Wanted: a lid for the cable room in the outer side of a robot's lower arm. It comes off whenever the cables are serviced.

Datum: the elbow's axis, x pointing away from the shoulder. The flat rim on the arm begins at x = -451, with corners of 35 mm radius. Its straight sides lie at y = ±71 and run in smooth curves of 120 mm radius into a round head of 92 mm radius about the datum. A recess, 3 mm deep, begins 20 mm inside the rim's edge, and two openings in its floor lead to the cables. A 1 mm gasket goes between. M5 threads, which run through the rim's 10 mm of metal into the cable room, are at (-440, ±30), (-370, ±61), (-260, ±61), (-150, ±61), (-33.4, ±74.9), (30.7, ±76) and (75.5, ±32).

Keep 8 mm free above the rim over the middle of the recess, for cables that bow outward. The inside is held under clean air, at worst 0.5 bar. The outside meets paint mist, thinners and wiping cloths. 300 a year.

The recess measures about 54,000 mm², so 0.5 bar lifts the lid with 2.7 kN, or 190 N on each of 14 screws. It must also leave cable room and wipe clean.

I choose a shallow dish, sand-cast in A356. It is 541 mm long and follows the rim 1 mm inside its edge. The flange is 6 mm thick and the dish 16 mm high in all, with a 4 mm wall. That leaves 12 mm inside, against the 8 asked for. Across the 102 mm wide part, pressure bends the wall by about 0.05 × 102²/(2 × 4²) = 16 MPa.

The sides slope at 35° outside and 25° inside, so both halves of the mould draw, and the dish's rounded edges leave no corner for paint. The joint face is milled. Each button head gets a spot face, 11 mm across and 1 mm deep, because it would sit unevenly on the cast skin. The lid is then painted white.

Paint can still gather in the 0.75 mm gap round each head, where no cloth reaches. So the spot faces must go: cast the flange 1 mm thicker and mill its whole top back to 6 mm, with a 2 mm radius at the dish's foot, and the heads stand on an open face. Thread sealant on the screws keeps the clean air from leaking out past them. It must be renewed each time the lid goes back on.

The model, in build123d:

```python
"""Arm cover. The origin lies on the shoulder's axis, so the elbow's is at x = 700; the joint face is z = 0, and +z points out of the arm."""

import math
from functools import cache
from typing import NamedTuple
from build123d import *

ARM_LENGTH = 700
THREAD = {3: (0.5, 3.4, 5.5), 4: (0.7, 4.5, 7), 5: (0.8, 5.5, 8.5), 6: (1, 6.6, 10), 8: (1.25, 9, 13), 10: (1.5, 11, 16), 12: (1.75, 13.5, 18), 16: (2, 18, 24)}
FINE_PITCH = 1
DRILL_POINT, DOT_POINT = 140, 118
LEAD_IN = 0.5
SPOT_DEPTH = 1
SPOT_BUTTON = 11


class Holes(NamedTuple):
    """Like holes. kind: tap, fine (tap), clear, sunk or countersunk for a screw of size d; drill, ream, dot or spot (face) of diameter d. at: each mouth, z out of the metal."""
    kind: str
    d: float
    depth: float
    at: list


def cos(a):
    return math.cos(math.radians(a))


def sin(a):
    return math.sin(math.radians(a))


def tan(a):
    return math.tan(math.radians(a))


def polar(r, angles, centre=(0, 0)):
    return [(centre[0] + r * cos(a), centre[1] + r * sin(a)) for a in angles]


def both(points):
    """The points and their mirror images across the first axis."""
    return [*points, *((a, -b, *rest) for a, b, *rest in reversed(points) if b)]


def up(z):
    return Pos(0, 0, z)


def down(z):
    return Pos(0, 0, z) * Rot(180, 0, 0)


def on(face, points):
    return [face * Pos(*p) for p in points]


def thread_pitch(kind, d):
    return FINE_PITCH if kind == "fine" else THREAD[d][0]


def hole_section(kind, d, depth):
    """Half the section of one hole, from its mouth down."""
    point = tan(90 - (DOT_POINT if kind == "dot" else DRILL_POINT) / 2)
    if kind in ("tap", "fine"):
        pitch = thread_pitch(kind, d)
        core, drilled = round(d - pitch + 0.01, 1) / 2, depth + 3 * pitch
        return [(0, 0), (d / 2, 0), (d / 2, -depth), (core, -depth), (core, -drilled), (0, -drilled - core * point)]
    if kind in ("drill", "ream", "dot"):
        return [(0, 0), (d / 2, 0), (d / 2, -depth), (0, -depth - d / 2 * point)]
    if kind == "spot":  # the cutter also clears a wall or fillet that rises beside the mouth
        return ring(0, d / 2, -depth, d)
    r, head = THREAD[d][1] / 2, THREAD[d][2] / 2 + 0.75
    mouth = {"clear": [(r, 0)], "sunk": [(head, 0), (head, -sunk(d)), (r, -sunk(d))], "countersunk": [(1.12 * d, 0), (r, r - 1.12 * d)]}[kind]
    return [(0, 0), *mouth, (r, -depth), (0, -depth)]


def sunk(d):
    return d + 0.4


def half_section(points):
    """A sketch in the XZ plane through (r, z); a third number is the radius of the arc that ends there."""
    with BuildSketch(Plane.XZ) as sketch:
        with BuildLine():
            for a, b in zip(points, points[1:] + points[:1]):
                RadiusArc(a[:2], b[:2], b[2]) if len(b) > 2 else Line(a[:2], b[:2])
        make_face()
    return sketch.sketch


def ring(bore, outside, z0, z1):
    return [(bore, z0), (outside, z0), (outside, z1), (bore, z1)]


def box(x0, x1, y0, y1):
    return [(x0, y0), (x1, y0), (x1, y1), (x0, y1)]


def disc(r, face=Location(), centre=(0, 0)):
    with BuildSketch(Plane(face)) as sketch:
        with Locations(centre):
            Circle(r)
    return sketch.sketch


@cache
def hole_shape(kind, d, depth):
    with BuildPart() as hole:
        revolve(half_section(hole_section(kind, d, depth)), Axis.Z)
        if kind == "countersunk":
            extrude(disc(1.12 * d), LEAD_IN)
    return hole.part


def drill(*patterns):
    """Cuts the holes in the part that is being built."""
    for holes in (p for p in patterns if p.at):
        with Locations(*holes.at):
            add(hole_shape(*holes[:3]), mode=Mode.SUBTRACT)


ARM_HALF = 81
HUB_R = 109
HEAD_R = 102
ARM_COVER_FROM, ARM_COVER_INSET, ARM_COVER_RIM = 250, 11, 19
ARM_COVER_SCREWS = both([(260, 30), (330, 61), (440, 61), (550, 61), *polar(82, (114, 68, 23), (ARM_LENGTH, 0))])


def arm_outline(by, face, start=None):
    """The arm seen from the side, moved in by so much; with start, only what lies beyond that x."""
    with BuildSketch(Plane(face)) as sketch:
        with Locations((ARM_LENGTH, 0)):
            Circle(HEAD_R - by)
        Polygon(*box(start or 0, ARM_LENGTH, by - ARM_HALF, ARM_HALF - by), align=None)
        if not start:
            Circle(HUB_R - by)
        fillet([v for v in sketch.vertices() if ARM_LENGTH - HEAD_R < v.X < ARM_LENGTH], 120)
        fillet([v for v in sketch.vertices() if (v.X < start + 1 if start else 0 < v.X < HUB_R)], 40 - by / 2)
    return sketch.sketch


DISH_FLANGE, DISH_HEIGHT, DISH_WALL = 6, 16, 4
ARM_COVER_HOLES = Holes("clear", 5, DISH_FLANGE, on(down(0), ARM_COVER_SCREWS))
ARM_COVER_SEATS = Holes("spot", SPOT_BUTTON, SPOT_DEPTH, on(up(DISH_FLANGE), ARM_COVER_SCREWS))


def arm_cover_body(stock=0):
    rise = DISH_HEIGHT - DISH_FLANGE
    with BuildPart() as body:
        extrude(arm_outline(ARM_COVER_INSET - stock * tan(2), up(-stock), ARM_COVER_FROM - stock * tan(2)), DISH_FLANGE + stock, taper=2)
        extrude(arm_outline(ARM_COVER_INSET + 15, up(DISH_FLANGE), ARM_COVER_FROM + 16), rise, taper=35)
        fillet(body.faces().sort_by(Axis.Z)[-1].edges(), 5)
        fillet(body.faces().filter_by(Plane.XY).sort_by(Axis.Z)[1].inner_wires()[0].edges(), 3)
    return body.part


def arm_cover_room(stock=0):
    with BuildPart() as room:
        extrude(arm_outline(ARM_COVER_INSET + ARM_COVER_RIM - stock * tan(25), up(-stock), ARM_COVER_FROM + ARM_COVER_RIM - stock * tan(25)), DISH_HEIGHT - DISH_WALL + stock, taper=25)
        fillet(room.faces().sort_by(Axis.Z)[-1].edges(), 3)
    return room.part


with BuildPart() as cover:
    add(arm_cover_body())
    add(arm_cover_room(), mode=Mode.SUBTRACT)
    drill(ARM_COVER_HOLES, ARM_COVER_SEATS)

result = cover.part
```
